- Joins the air hose to the handle of a paint spray gun.
- Hose side: G1/4 female coupling (ISO 228, 13.16 mm, 19 threads an inch), which seals on a 60° inner cone.
- Gun side: flat round face, 14 mm across, with an M10×0.75 hole threaded 13.5 mm deep. The duct behind it is 9.3 mm. The joint is made once, with sealant.
- Air: up to 180 l/min free air at 2.0 to 3.5 bar, proof 5.25 bar. It should cost next to no pressure.
- The hose is coupled and uncoupled daily, so the thread must resist wear and damp workshop air.
- 20,000 a year.

Daily coupling wears a soft thread, so this is free-cutting steel 11SMnPb30, zinc plated against damp. It is turned from 14 mm hexagon bar: the bar's own flats take the spanner, so none have to be milled.

The hose end is an 11.5 mm long G1/4 stud with a relief at its shoulder and a 60° cone opening to 9.5 mm at the mouth. The other end is a 12 mm M10×0.75 stud, which stays 1.5 mm short of the end of the tapped thread, so the hexagon seats on the handle's face.

The bore is 5 mm. At 180 l/min and 3.5 bar the air moves at 0.003 m³/s / 4.5 / 19.6 mm² = 34 m/s, which costs about 0.03 bar. It still leaves about 2 mm of wall under the M10 thread.

CAD program (CadQuery, mm):

```python
"""Nipple."""

from math import cos, radians, tan
import cadquery as cq

inlet_thread = (13.16, 1.337)  # G1/4, ISO 228, 55 degree flanks
nipple_thread = (10, 0.75)
port_l = 12
nipple_af, nipple_head, nipple_l, nipple_bore = 14, 4.5, 16, 5


def hex_head(af, z0, z1):
    """Outline of a hexagon with chamfered corners."""
    return [(af - 0.4, z0), (af * 1.2, z0 + af * 0.08), (af * 1.2, z1 - af * 0.08), (af - 0.4, z1)]


def stud(thread, shoulder, tip):
    """Outline of a male thread with its relief and chamfer."""
    (d, pitch), way = thread, 1 if tip > shoulder else -1
    root, relief = d - 1.4 * pitch, shoulder + way * (2 if pitch >= 1 else 1.5)
    return [(root, shoulder), (root, relief), (d, relief), (d, tip - way * 0.7 * pitch), (root, tip)][::way]


nipple_outside = [*stud(inlet_thread, -nipple_head, -nipple_l), *hex_head(nipple_af, -nipple_head, 0), *stud(nipple_thread, 0, port_l)]
nipple_inside = [(9.5, -nipple_l), (nipple_bore, (9.5 - nipple_bore) / 2 / tan(radians(30)) - nipple_l), (nipple_bore, port_l)]  # 60 degree hose cone

hexagon = cq.Workplane("XY").polygon(6, nipple_af / cos(radians(30))).extrude(100, both=True)

result = (
    cq.Workplane("XZ")
    .polyline([(d / 2, z) for d, z in nipple_outside + nipple_inside[::-1]])
    .close()
    .revolve(360, (0, 0, 0), (0, 1, 0))
    .intersect(hexagon)
)
```
